Students read a ten-inch touch screen at the rear of a mobile robot, and it needs a support, 20 a year.

The screen stands on a horizontal 6 mm steel plate. Datum is the line on the plate's top where the screen's back plane meets it. The screen leans forward at 60° to the plate, its face toward the user behind. It is 150 mm high, begins 1 mm up that slope and is 216 mm wide. Its back has M4 threads on a 50 x 50 mm square, centred 92 mm up the slope.

The robot's arm base begins 76 mm ahead of the datum. The plate can be drilled, and its underside is open to a screwdriver there. A user may push the screen anywhere with 100 N. Damp greenhouse air.

The longest lever is at the screen's top edge, 151 mm from the bend. A 68 mm wide strip of 4 mm steel then sees 100 × 151 / 181 = 83 MPa. At a corner, twist adds 30 MPa of shear, still well inside S235. Three millimetres would also hold, but 4 mm gives an M4 thread nearly six turns in the foot.

So I laser cut one strip, bend it once and powder coat it. The upright part is 126 mm long and passes the upper screw row by 9 mm. Four 4.5 mm holes take the screen.

The foot points forward, under the lean, because a push tips the screen that way. It is 42 mm long and ends 34 mm short of the arm's base. Two M4 threads, 44 mm apart, lie 10 mm from its front edge and take screws from below the plate. With the push at the middle of the top edge each pulls with about 650 N, which an M4 screw carries easily.

CAD program (build123d, mm):

```python
"""Screen stand. The brief's datum is the line x = 202, z = 586; x points to the rear and z up."""

import math
from build123d import *

UP = (0, 0, 1)
DOWN = (0, 0, -1)
FAR = (0, 1, 0)
REAR = (1, 0, 0)
HANGS = (Align.CENTER, Align.CENTER, Align.MAX)


def at(x, y, z, way=UP):
    """A place whose z axis points along way: out of the face that a screw's head bears on."""
    return Location(Plane((x, y, z), x_dir=FAR if way[0] else REAR, z_dir=way))


def grid(place, dx, dy):
    return [place * Pos(x, y, 0) for x in sorted({-dx / 2, dx / 2}) for y in sorted({-dy / 2, dy / 2})]


def raised(places, height):
    return [place * Pos(0, 0, height) for place in places]


CLEAR = {2: 2.4, 2.5: 2.9, 3: 3.4, 4: 4.5, 5: 5.5, 6: 6.6, 8: 9, 10: 11}
PLATE_Z = 586
PLATE_T = 6
SCREEN_LEAN = 60
SCREEN_X = 202
STAND_T = 4
SCREEN = Pos(SCREEN_X, 0, PLATE_Z) * Rot(0, SCREEN_LEAN, 0)
SCREEN_SCREWS = grid(at(-92, 0, -STAND_T, DOWN), 50, 50)  # VESA 50
STAND_SCREWS = grid(at(SCREEN_X - 32, 0, PLATE_Z - PLATE_T, DOWN), 0, 44)


def bore(places, d, depth, start=0):
    with Locations(*raised(places, -start)):
        Cylinder(d / 2, depth, align=HANGS, mode=Mode.SUBTRACT)


def folded(panels, t, radius, gap=0):
    """Bent sheet from the corners of its flat panels. The metal lies on the side from which the first panel
    runs anticlockwise; each later panel is bent from the first earlier one that shares an edge with it."""
    panels = [[Vector(p) for p in panel] for panel in panels]
    edges = lambda panel: list(zip(panel, panel[1:] + panel[:1]))
    normal = lambda panel: sum((a.cross(b) for a, b in edges(panel)), Vector()).normalized()
    inset, bends = [[gap] * len(panel) for panel in panels], []
    for j in range(1, len(panels)):
        i, e, a, b = next((i, e, a, b) for i in range(j) for e, (a, b) in enumerate(edges(panels[i])) if a in panels[j] and b in panels[j])
        if (a, b) in edges(panels[j]):
            panels[j].reverse()
        f, way = edges(panels[j]).index((b, a)), (b - a).normalized()
        n, m = normal(panels[i]), normal(panels[j])
        angle = math.atan2(n.cross(m).dot(way), n.dot(m))
        r = radius if angle > 0 else -(radius + t)
        inset[i][e] = inset[j][f] = r * math.tan(angle / 2)
        bends.append((i, e, j, f, way, n, r, angle))
    flats, solids = [], []
    for panel, backs in zip(panels, inset):
        n, flat = normal(panel), []
        ways = [(b - a).normalized() for a, b in edges(panel)]
        for k, corner in enumerate(panel):
            u, v = ways[k - 1], ways[k]
            flat.append(corner + (v * backs[k - 1] - u * backs[k]) / u.cross(v).dot(n))
        flats.append(flat)
        solids.append(Solid.extrude(Face(Wire.make_polygon(flat)), n * t))
    for i, e, j, f, way, n, r, angle in bends:
        (a, b), (d, c) = edges(flats[i])[e], edges(flats[j])[f]
        a, b = a + way * max((c - a).dot(way), 0), b + way * min((d - b).dot(way), 0)
        edge = Face(Wire.make_polygon([a, b, b + n * t, a + n * t]))
        solids.append(Solid.revolve(edge, abs(math.degrees(angle)), Axis(a - n * r, way * angle)))
    add(solids[0].fuse(*solids[1:], tol=1e-4))


heel = [(SCREEN_X, y, PLATE_Z) for y in (-34, 34)]
with BuildPart() as stand:
    folded([[*heel, (SCREEN_X - 42, 34, PLATE_Z), (SCREEN_X - 42, -34, PLATE_Z)],
            [*heel, *[(SCREEN * Pos(-126, y, 0)).position for y in (34, -34)]]], STAND_T, STAND_T)
    bore([SCREEN * p for p in SCREEN_SCREWS], CLEAR[4], STAND_T)
    bore(STAND_SCREWS, 4, STAND_T, PLATE_T)

result = stand.part
```
